This part joins a drone's landing leg to the underside of its body plate. Measure outward from the body's centre, along the leg's diagonal.

The plate has M3 threads at 78 mm on the diagonal, and at 99 mm, 16.5 mm to either side. Hinge screw heads, 5.7 mm across and 1.65 mm high, stick out below the plate at 91 and 119 mm, 9.5 mm to either side. The leg is a tube of 7 mm outside diameter whose axis meets the plate's underside at 104 mm and leans outward 27 degrees. Its foot is 202 mm out.

A hard landing pushes up on the foot with 105 N. The leg itself yields at 16 N m, and must always give way before your part does. A bent leg is changed in the field with one key. We need 400 a year, and they should be light.

A leaning bore on a flat base would need angled set-ups to mill, but prints in one piece, so it is PA12, powder printed. The leg's seat is then drilled to 7 mm, because a printed bore is not true enough to grip.

The leg goes 20 mm deep into a 17 mm round body. When the leg yields at the mouth, the moment at the bottom of the bore is about 18 N m. Over 468 mm³ that is 38 MPa, under the 45 MPa that the nylon bears, so the leg bends first. A 1 mm slit and an M2.5 cross hole in a side ear let a single screw pinch or free it. The hole is plain right through, so the screw needs a nut, and on a flat flank that nut would turn with the screw and take a second tool. So the ear has a hexagonal pocket for the nut in one flank, 5.2 mm across flats and 1.5 mm deep. The nut is over 5.4 mm across its corners and cannot turn in there, so one key is enough.

The base is 7 mm thick and reaches out to 113.5 mm. The foot is 87.2 mm further out than the mouth, so the leg yields at 16 / 0.0872 = 183 N, more than the hard landing's 105 N. Tipping about the base's edge then puts at most 183 × 88.5 / 35.5 = 456 N on the inner screw, and an M3 screw holds several times that. Its three 5.2 mm holes take steel bushes, so that tight screws do not creep into the nylon. Two shallow recesses clear the inner hinge screw heads.

The part in CadQuery (millimetres):

```python
"""Leg socket. The leg's seat is drilled to size after sintering.

x = 0 lies 105 mm out from the body's centre; z = 0 is the plate's underside, and the part hangs below it.
"""

import math
import cadquery as cq

CLEAR = {2: 2.4, 2.5: 2.9, 3: 3.4}  # clearance holes, ISO 273 medium
BUTTON_HEAD = {2.5: (4.7, 1.4, 1.5), 3: (5.7, 1.65, 2)}  # ISO 7380: head, height, key
LEAD_IN = 0.3
PRINT_PLAY = 0.4  # a side, where a sintered piece slips over another
LOWER_Z = 194
CHEEK_T, CHEEK_GAP = 6, 13
CHEEK_SCREW_U = (91, 119)
CHEEK_V = (CHEEK_GAP + CHEEK_T) / 2
HINGE_SCREWS = [(u, sv * CHEEK_V) for u in CHEEK_SCREW_U for sv in (-1, 1)]
SLIT_W = 1
LEG_D = 7
LEG_L = 212
LEG_LEAN = 27
FOOT_U = 202
SOCKET_U, SOCKET_D, SOCKET_DEPTH = 105, 17, 20  # stronger than its leg, which one screw frees
SOCKET_EAR, SOCKET_PINCH = (13.5, 10, 9), (9.8, 4.5)  # the ear's reach and width, and the slit's height less 3; the screw's offset and height
SOCKET_SCREWS, SOCKET_TOE, SOCKET_RIM, SOCKET_BASE = [(78, 0), (99, -16.5), (99, 16.5)], (109, 3), 4.5, 7  # its own screws, apart from the hinge's
LIMITER_D = 5
SOCKET_NUT = (5.2, 1.5)  # the pocket for the pinch screw's nut: across flats, depth
Y = cq.Vector(0, 1, 0)
Z = cq.Vector(0, 0, 1)


def bore(d, start, along, depth, lead=0.0):
    """A hole, with a lead-in chamfer."""
    start = cq.Vector(start)
    tool = cq.Workplane(obj=cq.Solid.makeCylinder(d / 2, depth, start, along))
    if lead:
        tool = tool.union(cq.Workplane(obj=cq.Solid.makeCone(d / 2 + lead, d / 2, lead, start, along)))
    return tool


LEG = cq.Location((FOOT_U, 0, LEG_D / 2 * math.sin(math.radians(LEG_LEAN))), (0, -LEG_LEAN, 0))
SOCKET_MOUTH = cq.Plane(
    cq.Location((-SOCKET_U, 0, -LOWER_Z)) * LEG * cq.Location((0, 0, LEG_L - SOCKET_DEPTH))
)

mouth, (reach, width, height) = SOCKET_MOUTH, SOCKET_EAR

ear = (
    cq.Workplane(mouth)
    .center(-reach / 2, 0)
    .rect(reach, width)
    .extrude(SOCKET_DEPTH + height)
    .edges(cq.selectors.ParallelDirSelector(mouth.zDir))
    .fillet(1.5)
)
base = (
    cq.Workplane("XY")
    .polyline([(u - SOCKET_U, v) for u, v in (*SOCKET_SCREWS[:2], (SOCKET_TOE[0], -SOCKET_TOE[1]), SOCKET_TOE, SOCKET_SCREWS[2])])
    .close()
    .offset2D(SOCKET_RIM, "arc")
    .extrude(-SOCKET_BASE)
)
socket = (
    cq.Workplane(mouth)
    .circle(SOCKET_D / 2)
    .extrude(SOCKET_DEPTH + height)
    .union(ear)
    .cut(cq.Workplane("XY").box(100, 100, 50, centered=(True, True, False)))
    .union(base)
)

for u, v in SOCKET_SCREWS:
    socket = socket.cut(bore(LIMITER_D + 0.2, (u - SOCKET_U, v, -SOCKET_BASE), Z, SOCKET_BASE, LEAD_IN))
for u, v in HINGE_SCREWS[:2]:
    socket = socket.cut(
        bore(BUTTON_HEAD[3][0] + 2 * PRINT_PLAY, (u - SOCKET_U, v, 0), -Z, BUTTON_HEAD[3][1] + PRINT_PLAY)
    )
socket = socket.cut(bore(LEG_D, mouth.origin, mouth.zDir, SOCKET_DEPTH, 0.5))

slit = cq.Workplane(mouth).center(-reach / 2 - 1, 0).rect(reach, SLIT_W).extrude(height + 3)
pinch = mouth.toWorldCoords((-SOCKET_PINCH[0], -width, SOCKET_PINCH[1]))
flank = mouth.toWorldCoords((-SOCKET_PINCH[0], width / 2, SOCKET_PINCH[1]))
nut = (
    cq.Workplane(cq.Plane(origin=flank, xDir=mouth.zDir, normal=Y))
    .polygon(6, SOCKET_NUT[0] / math.cos(math.radians(30)))  # keeps the nut from turning
    .extrude(-SOCKET_NUT[1])
)
socket = socket.cut(slit).cut(bore(CLEAR[2.5], pinch, Y, 2 * width)).cut(nut)

result = socket
```
